A small finger control sets one figure of a desk calendar. It sits beyond a larger cap that turns on the same axis and must not follow it. Distances run outwards from the cap's end face.

- It turns a 4 mm steel shaft that ends at 7.75 mm and is knurled where the control grips it.
- The cap has a recess 10 mm across. In it, at 1.4 mm below the face, lies a nylon washer, 9 mm outside with a 4.3 mm hole, pushed outwards with 2.7 N.
- Friction on this washer may pass at most 3 N·mm to the cap. Take a friction of 0.3.
- Setting takes up to 13.2 N·mm, and no more than 4 N at the fingertips.
- Loads: 100 N down or inwards, 30 N pull.
- The slab below ends at 21.5 mm; stay inside it.
- Seen and touched daily, black.
- 6,000 a year.

Two figures fix the diameters. At 9.5 mm, 13.2 N·mm takes 2.8 N at the rim, and the knob still enters the 10 mm recess with 0.25 mm all round. It starts 1 mm inside, which keeps the washer out of sight.

On the hidden face a boss, 6 mm across and 0.4 mm high, is all that touches the washer. It rubs at a radius of about 2.6 mm and passes on about 2 N·mm (2.7 N x 0.3 x 2.6 mm). A full face would rub further out and drag more.

The length is 12 mm, 11 of it outside the cap for finger and thumb, well inside the slab's end.

It is compression-moulded in black phenolic over 8.75 mm of shaft, as a press fit could crack it. A 30 N pull then shears the joint at only 0.3 MPa. The side has 0.6° of draft, and the outer edge is rounded to 1 mm.

CAD program (FreeCAD, mm):

```python
"""Knob. Moulded over the shaft, whose knurl is drawn plain.

z runs outwards from the face round the boss, which lies 1 mm inside the cap's end face.
"""

import FreeCAD as App
import Part
from FreeCAD import Vector
from math import radians, tan

TUBE_L = 100
CAP_H = 5.5
CAP_GAP = 0.5  # keeps the spring's load off the tube's end
KNOB_D, KNOB_L, KNOB_EDGE_R = 9.5, 12, 1
KNOB_SUNK = 1  # into the cap's recess
BOSS_D, BOSS_H = 6, 0.4  # rubs on the slip washer at a small radius
DRAFT = 0.6  # degrees, the least on a deep moulded wall
DRUM_HUB_L = 6
SHAFT_D = 4
SHAFT_L = 60
COLLAR_L = 1.2  # beyond the groove for the clip
DISC_T = 6
DISC_X = 15
FELT_T = 0.5
FELT_SQUEEZE = 0.05
CLIP_T = 0.6
DRUM_OFFSET = DISC_T / 2 + FELT_T - FELT_SQUEEZE
DIGIT_X = DISC_X - DRUM_OFFSET
CAP_X = TUBE_L / 2 + CAP_GAP
KNOB_X = CAP_X + CAP_H - KNOB_SUNK
CLIP_X = DIGIT_X - DRUM_HUB_L - CLIP_T  # the clip passes the spring's pull to the digit drum's hub
SHAFT_X = CLIP_X - COLLAR_L
KNOB_GRIP = SHAFT_X + SHAFT_L - KNOB_X


def lean(height):
    """How far a drafted wall leans in over this height."""
    return height * tan(radians(DRAFT))


boss = Part.makeCylinder(BOSS_D / 2, BOSS_H, Vector(0, 0, -BOSS_H))
bore = Part.makeCylinder(SHAFT_D / 2, BOSS_H + KNOB_GRIP, Vector(0, 0, -BOSS_H))

knob = Part.makeCone(KNOB_D / 2, KNOB_D / 2 - lean(KNOB_L), KNOB_L)
end_edges = [e for e in knob.Edges if e.BoundBox.ZMin > KNOB_L / 2]
knob = knob.makeFillet(KNOB_EDGE_R, end_edges)
knob = knob.fuse(boss).cut(bore).removeSplitter()

result = knob
Part.show(result)
```
